A copper conductor lies on a small ceramic base, and a bare live wire passes over it. We need a part that holds the conductor down on the left side and keeps the two apart. Dimensions start at the middle of the base's front top edge.

- Base: 16 mm wide, 9 mm deep, 1.5 mm thick, with square edges. Below it a magnet stands out in front, its top level with the base's underside; stay clear of it.
- Conductor: 0.2 mm thick, from the front edge to 5 mm back, reaching 7 mm to the left.
- On top there is room from 1.25 mm left, where a piezoelectric plate ends, to 6.0 mm left, where a solder joint begins.
- Wire: crosses 1.9 mm behind the front edge, 0.5 mm above the copper, and is bare as far as 2.25 mm left. It should rest on the part.
- 28 V peak to peak; dry room air; only light tugs from the wire.

Quantity: ten a year.

Soft, insulating and sticky is what the job asks for, so this is a strip of white self-adhesive foam tape, cut flat and shaped by pulling it round the base. No mould or die is worth making for ten.

At 0.5 mm thick it just fills the height under the wire. It is 4 mm wide; placed from 1.7 to 5.7 mm left, it clears plate and solder joint and lies under the last half millimetre of bare wire.

It runs the full depth of the base and turns down both ends, so it grips upright faces as well as the top. The legs reach 1.3 mm down, so the front one stops 0.2 mm above the magnet. Over the copper's last millimetre it slopes down at 12° to the ceramic. Bends have a 0.5 mm inside radius, and the square edges press about 0.2 mm into the foam. The front leg slants 13° to the left.

The part in build123d (millimetres):

```python
"""Left side strip. The origin lies on the base's front top edge at the strip's middle, 3.7 left of the edge's middle."""

import math
from build123d import *

FOIL_W, FOIL_T = 5, 0.2
BASE_L = 9
BASE_T = 1.5
STRIP_T = 0.5
STRIP_W, STRIP_LEG = 4, 1.3  # width, and the legs' length below the base's top
STRIP_R = STRIP_T  # inside, at every bend
LEFT_SLANT = 13
STRIP_SLOPE = 12  # from the copper tape down to the base


def strip_corners():
    """The corners (y, z) of a side strip's middle line, from the base's front top edge."""
    half = STRIP_T / 2
    ramp = FOIL_T / math.tan(math.radians(STRIP_SLOPE))
    return [(-half, -STRIP_LEG), (-half, FOIL_T + half), (FOIL_W - ramp, FOIL_T + half),
            (FOIL_W, half), (BASE_L + half, half), (BASE_L + half, -STRIP_LEG)]


def strip_skew(slant):
    """How far left of the strip its front leg ends."""
    return (FOIL_T + STRIP_LEG) * math.tan(math.radians(slant))


slant = LEFT_SLANT

side, top, skew = STRIP_W / 2, FOIL_T + 2 * STRIP_T, strip_skew(slant)
with BuildPart() as outline:
    with BuildSketch(Plane.XZ.offset(-STRIP_R)):
        Polygon((-side - skew, -STRIP_LEG), (side - skew, -STRIP_LEG), (side, FOIL_T), (side, top), (-side, top), (-side, FOIL_T), align=None)
    extrude(amount=STRIP_R + 2 * STRIP_T)
    with Locations((0, STRIP_R, 0)):
        Box(STRIP_W, 2 * BASE_L, 2 * BASE_T, align=(Align.CENTER, Align.MIN, Align.CENTER))
with BuildPart() as strip:
    with BuildSketch(Plane.YZ):
        with BuildLine() as middle:
            FilletPolyline(*strip_corners(), radius=STRIP_R + STRIP_T / 2)
        trace(middle.line, line_width=STRIP_T)
    extrude(amount=STRIP_W, both=True)
    add(outline.part, mode=Mode.INTERSECT)

result = strip.part
```
